The upper run of a robot's rubber track sags between its wheels and needs a rail under each edge. One rail is fixed to the hull's wall and one to the outer skirt, on both sides of the robot; a single part for all four places is wanted.

From the front axis, x rearward, z up:
- The run's inner face falls in a straight line from z 103.1 at x 175 to 91.8 at x 485.
- Between wall and lugs there is 40 of width, between skirt and lugs 25; the track's edge starts 4 from the wall.
- M6 screws at z 32, x 200, 355 and 460. Their preload is carried by steel sleeves, 8.6 outside and 19.2 long.
- The motors' M8 cap screws stand on one wall or the other at z 50.5, x 160, 216, 272 and 328, with heads 13 across and 8 high. A long 6 mm key must reach them through 14 mm holes in the skirt.
- Posts stand at x 128 and 508, 25 across.
- The rubber runs over it at up to 1.4 m/s, dry, wet or icy. 160 a year.

Rubber has to slide on this part without grease, and ice should not cling to it, so I rout it from 19 mm HDPE sheet. With the track's edge 4 mm from the wall, that puts at least 15 mm of rail under the rubber, and on the skirt's side it stays 6 mm clear of the lugs.

The top edge follows the run's slope about 1 mm below it, so a taut track does not rub and a slack one is caught early. All corners are rounded to 12 mm, which gives the track a soft entry at either end.

The middle screw hole is 8.5 mm, grips its 8.6 mm sleeve and locates the guide. The sleeves are 0.2 mm longer than the guide is thick, so the plastic is not squeezed by the screws. With three such holes, cold would work the guide loose: from 20 °C to -20 °C HDPE shrinks about 1.6 mm more than the aluminium behind it over the 260 mm between the outer sleeves, and would drag their holes oval. The holes at x 200 and 460 are therefore slots along x, 8.8 mm wide and 11.8 mm long. Their sleeves go in loose with the screws and have 1.6 mm of play each way; the one at x 200, 155 mm from the middle hole, needs about 1 mm. The screws' heads, 10.5 mm across, still hold the slots' long edges. Three 16 mm holes clear the motor screws' heads and let the key through; the screw at x 160 lies ahead of the guide.

Every hole goes straight through and neither face has a recess, so the guide can be turned over and fits both sides.

The part in build123d (millimetres):

```python
"""Track guide. The upper run slides on its sloping edge.

Origin on the front axis: x to the rear, y up (the brief's z), z through the thickness.
GUIDE_Y, BOGIES_Y and the y in the formulas are places to the rear, along x.
"""

import math
from collections import namedtuple
from build123d import *

Loop = namedtuple("Loop", "pitch count big_teeth small_teeth big_r small_r")
LEFT, RIGHT = 1, -1
LUG_PITCH = 25
CARCASS_IN = 2
WHEEL_TEETH, IDLER_TEETH, TIP_TEETH = 28, 25, 9
WHEEL_PITCH_R, IDLER_PITCH_R, TIP_PITCH_R = (n * LUG_PITCH / math.tau for n in (WHEEL_TEETH, IDLER_TEETH, TIP_TEETH))
WHEEL_D, IDLER_D, TIP_D = (round(2 * (r - CARCASS_IN), 1) for r in (WHEEL_PITCH_R, IDLER_PITCH_R, TIP_PITCH_R))
MAIN_LOOP = Loop(LUG_PITCH, 79, WHEEL_TEETH, IDLER_TEETH, WHEEL_PITCH_R, IDLER_PITCH_R)
CHAIN_PITCH = 12.7
BIG_SPROCKET = 27
SMALL_SPROCKET = 13
CHAINS = {s: Loop(CHAIN_PITCH, links, BIG_SPROCKET, SMALL_SPROCKET, *(CHAIN_PITCH / 2 / math.sin(math.pi / n) for n in (BIG_SPROCKET, SMALL_SPROCKET)))
          for s, links in ((LEFT, 50), (RIGHT, 66))}
BRACKET_SCREW = (28, 50.5)
BOGIE_D, BOGIE_GAP, BOGIE_COUNT, BOGIE_FRONT_Y = 100, 12, 4, 160  # the bogies are the rollers on the track's lower run; grit and ice fall through the gaps between them
BOGIES_Y = [BOGIE_FRONT_Y + k * (BOGIE_D + BOGIE_GAP) for k in range(BOGIE_COUNT)]
BOGIE_GAPS_Y = [y + (BOGIE_D + BOGIE_GAP) / 2 for y in BOGIES_Y[:-1]]
KEY_ACCESS_D = 14  # a long key reaches the motors' screws through skirt and guides
GUIDE_T, GUIDE_Y, GUIDE_FOOT_Z, GUIDE_SCREWS = 19, (175, 485), 20, [(200, 32), (355, 32), (460, 32)]
LIMITER_HOLE = 8.5  # grips the middle sleeve
LIMITER_SLOT = (3, 8.8)  # between the ends' centres, and width: the outer sleeves stand free, as HDPE shrinks more than aluminium
GUIDE_ACCESS_D = KEY_ACCESS_D + 2
HANGING = (Align.CENTER, Align.CENTER, Align.MAX)


def level(points, z):
    return [Pos(x, y, z) for x, y in points]


def holes(places, d, depth):
    with Locations(*places):
        Cylinder(d / 2, depth, align=HANGING, mode=Mode.SUBTRACT)


def runs(loop, centres):
    """Half of a track or chain in pitches (on the big wheel, straight, on the small wheel), and the straight's lean."""
    lean = math.degrees(math.asin((loop.big_r - loop.small_r) / centres))
    return (90 + lean) / 360 * loop.big_teeth, centres * math.cos(math.radians(lean)) / loop.pitch, (90 - lean) / 360 * loop.small_teeth, lean


def centres_of(loop):
    """The centre distance at which the loop is taut."""
    centres = loop.count * loop.pitch / 3
    for _ in range(20):
        centres += (loop.count / 2 - sum(runs(loop, centres)[:3])) * loop.pitch
    return round(centres, 2)


IDLER_SLOPE = -runs(MAIN_LOOP, centres_of(MAIN_LOOP))[3]  # the lower run lies along the hull
MOTOR_Y = {s: centres_of(chain) for s, chain in CHAINS.items()}
MOTOR_SCREWS = {s: [(y - 2 * BRACKET_SCREW[0], BRACKET_SCREW[1]), (y, BRACKET_SCREW[1]), (y, -BRACKET_SCREW[1])] for s, y in zip(MOTOR_Y, BOGIE_GAPS_Y)}  # the lower one lies between two bogies

under = lambda y: WHEEL_D / 2 - 1 + y * math.tan(math.radians(2 * IDLER_SLOPE))
with BuildPart() as guide:
    with BuildSketch() as outline:
        Polygon(*((y, GUIDE_FOOT_Z) for y in GUIDE_Y), *((y, under(y)) for y in GUIDE_Y[::-1]), align=None)
        fillet(outline.vertices(), 12)
    extrude(amount=GUIDE_T)
    first, middle, last = GUIDE_SCREWS
    holes(level([middle], GUIDE_T), LIMITER_HOLE, GUIDE_T)
    with BuildSketch():
        with Locations(first, last):
            SlotCenterToCenter(*LIMITER_SLOT)
    extrude(amount=GUIDE_T, mode=Mode.SUBTRACT)
    holes(level([(y, z) for screws in MOTOR_SCREWS.values() for y, z in screws if y > GUIDE_Y[0] and z > 0], GUIDE_T), GUIDE_ACCESS_D, GUIDE_T)

result = guide.part
```
